- Sits on the shaft of a small motor and drives a toy aircraft's rotor wheel at 5.3 to 1.
- Datum: the motor's front face, on its axis, z pointing away from the motor.
- Motor shaft: 1 mm, knurled, ending at z 4.8.
- Wheel: 53 teeth, module 0.4, 20°, shifted −0.42, toothed from z 2.4 to z 4.4, with its axis 12.6 away.
- Once on the motor it must pass through a 5.6 mm hole in a plate that fills z 0 to z 1.
- 1.45 mN m peak at 40,000 rpm, dry.
- 400,000 needed each year.

A ratio of 5.3 against 53 teeth means ten teeth here. At 20° a ten-tooth pinion is undercut unless it is shifted by at least 0.415 module. I use 0.42, which also matches the wheel's −0.42, so the centres stay at 12.6 mm.

The shift makes the tips pointed, so I shorten the addendum to 0.85 module and keep a land. The outside diameter is then 5.0 mm and clears the 5.6 mm hole.

Moulded acetal is cheap at this number and runs without grease. The length is 3.2 mm, from z 1.6 to the end of the shaft. That overlaps the 2 mm wheel at both ends and gives the bore more length to grip.

The bore is 0.95 mm, pressed on the knurled 1 mm shaft, with a small chamfer to start it. The teeth see 1.45 / 2 = 0.7 N.

CAD program (OpenSCAD, mm):

```openscad
// Pinion. Here z = 0 is the end of the motor's shaft, the brief's z 4.8, and z points toward the motor; the chamfered end faces the motor.

$fn = 96;

MODULE = 0.4;
PINION_TEETH = 10;
SHIFT = 0.42;
BACKLASH = 0.05;
PINION_ADDENDUM = 0.85;  // modules: the tips are shortened to leave a land
PINION_L = 3.2;
PINION_BORE = 0.95;
FLANK_STEPS = 12;
eps = 0.01;

// The point p turned about the origin by that angle.
function turned(p, degrees) =
    let (c = cos(degrees), s = sin(degrees))
    [p.x * c - p.y * s, p.x * s + p.y * c];

// The centre of the circle through three points.
function centre(a, b, c) =
    let (u = b - a, v = c - a, uu = u * u, vv = v * v)
    a + [v.y * uu - u.y * vv, u.x * vv - v.x * uu] / (2 * cross(u, v));

// The arc from a through b to c, as points.
function arc(a, b, c, steps = FLANK_STEPS) =
    let (o = centre(a, b, c), u = a - o, v = c - o, sweep = atan2(cross(u, v), u * v))
    [for (i = [0 : steps]) o + turned(u, sweep * i / steps)];

// The chamfer at the mouth of a hole that goes down from there.
module lead_in(radius, mouth, size = 0.3) {
    translate([0, 0, mouth - size - 0.1])
        cylinder(h = size + 0.1 + eps, r1 = radius - 0.1, r2 = radius + size + eps);
}

// The outline of a 20 degree involute spur gear, with a tooth on +x.
module toothed(teeth, shift, addendum = 1) {
    pressure = 20;
    pitch = MODULE * teeth / 2;
    base = pitch * cos(pressure);
    root = pitch + MODULE * (shift - 1.25);
    tip = pitch + MODULE * (shift + addendum);
    thickness = MODULE * (PI / 2 + 2 * shift * tan(pressure)) - BACKLASH;

    function half_angle(radius) =
        let (lean = acos(min(base / radius, 1)))
        (thickness / 2 / pitch + tan(pressure) - tan(lean)) * 180 / PI - pressure + lean;

    start = max(base, root);
    step = 360 / teeth;
    radii = [start, (start + tip) / 2, tip];
    ends = [for (r = radii) turned([r, 0], half_angle(r))];
    flank = concat(
        root < base ? [turned([root, 0], half_angle(base))] : [],
        arc(ends[0], ends[1], ends[2])
    );
    tooth = concat(
        [for (p = flank) [p.x, -p.y]],
        [for (i = [len(flank) - 1 : -1 : 0]) flank[i]]
    );

    polygon([for (k = [0 : teeth - 1]) for (p = tooth) turned(p, k * step)]);
}

module pinion() {
    difference() {
        linear_extrude(PINION_L)
            toothed(PINION_TEETH, SHIFT, PINION_ADDENDUM);
        translate([0, 0, -eps])
            cylinder(h = PINION_L + 2 * eps, d = PINION_BORE);
        lead_in(PINION_BORE / 2, PINION_L, 0.2);
    }
}

pinion();
```
